- Sloping face of a desk-top timer, with a thumb joystick and a small display behind it.
- Datum: centre line, and the slope's lower edge where it meets the upright front. Positions are (right, up the slope); the slope is 41.3° from level.
- Side walls: 3 mm thick, inner faces 59 mm either side, each with one open notch, 14.2 mm long and 3 mm deep, at 22.5 up.
- Below is a 3 mm upright panel with a square top edge. Above, a level 3 mm lid begins 34 mm behind the front face, its upper face 29 mm above the slope's lower edge.
- Joystick at (−29.5, 23.8): its round skirt is 25 mm across where it passes the panel, and 26.2 mm at its widest. The panel goes on over it. Its stand offers points for 2.5 mm tapping screws 15 mm below the stick, 11.5 mm to each side.
- Display at (22.5, 22.4): glass 34.5 × 23 mm, framed by a 48 × 40 mm bezel that lies against the panel; the bezel's M2.5 screw points are ±17.25 across, ±16.25 up.
- The joystick's stand takes the thumb's push. Make one a year, removable.

With the thumb's push taken elsewhere, this is a cover that locates itself, so 3 mm acrylic from the laser will do. One 14 mm tab a side drops into the open notches.

The laser cuts square edges, and on a 41° slope these would run into the neighbours. I start the panel 2.3 mm up the slope and end it at 42.6, where its edges just clear the upright panel and the lid. A small V groove shows at each joint.

The joystick's opening is 28 mm. It passes the 26.2 mm skirt in assembly, and leaves about 1.5 mm round it in use. Of the four 3 mm holes around it, the lower two take screws.

The display window is 37 × 21.5 mm with 0.8 mm corner radii, because sharp corners start cracks in acrylic. It lies 2.6 mm below the middle of its screws. That leaves only 1.4 mm of sheet at the lower two, so they are tightened gently.

The part in FreeCAD (millimetres):

```python
"""Control panel."""

import FreeCAD as App
import Part
from FreeCAD import Vector

WIDTH = 124
SHEET = 3
INNER = WIDTH - 2 * SHEET
FINGER = 14
PANEL_FINGER = 22.5
CORNER_R = 0.8  # in windows, against cracks
CLEAR_M2_5 = 3
PANEL_LOW, PANEL_HIGH = 2.3, 42.6
JOYSTICK_AT, JOYSTICK_OPENING, JOYSTICK_PITCH = (-29.5, 23.8), 28, (23, 30)
DISPLAY_AT, DISPLAY_PITCH = (22.5, 22.4), (34.5, 32.5)
WINDOW, WINDOW_DROP = (37, 21.5), 2.6
JOYSTICK_HOLES = [(i * JOYSTICK_PITCH[0] / 2, j * JOYSTICK_PITCH[1] / 2) for j in (-1, 1) for i in (-1, 1)]
DISPLAY_HOLES = [(i * DISPLAY_PITCH[0] / 2, j * DISPLAY_PITCH[1] / 2) for j in (-1, 1) for i in (-1, 1)]


def fingered(start, end, fingers):
    """A panel between the side walls, from start to end along x, with fingers through both walls."""
    blank = Part.makeBox(end - start, INNER, SHEET, Vector(start, -INNER / 2, 0))
    strips = [Part.makeBox(FINGER, WIDTH, SHEET, Vector(x - FINGER / 2, -WIDTH / 2, 0)) for x in fingers]
    return blank.multiFuse(strips).removeSplitter()


panel = fingered(PANEL_LOW, PANEL_HIGH, [PANEL_FINGER]).rotated(Vector(0, 0, 0), Vector(0, 0, 1), 90)

cutouts = [Part.makeCylinder(JOYSTICK_OPENING / 2, SHEET, Vector(*JOYSTICK_AT, 0))]
for at, holes in ((JOYSTICK_AT, JOYSTICK_HOLES), (DISPLAY_AT, DISPLAY_HOLES)):
    for x, y in holes:
        cutouts.append(Part.makeCylinder(CLEAR_M2_5 / 2, SHEET, Vector(at[0] + x, at[1] + y, 0)))

window = Part.makeBox(
    *WINDOW,
    SHEET,
    Vector(DISPLAY_AT[0] - WINDOW[0] / 2, DISPLAY_AT[1] - WINDOW_DROP - WINDOW[1] / 2, 0),
)
window = window.makeFillet(CORNER_R, [e for e in window.Edges if e.BoundBox.ZLength > SHEET / 2])
cutouts.append(window)

result = panel.cut(cutouts)
Part.show(result)
```
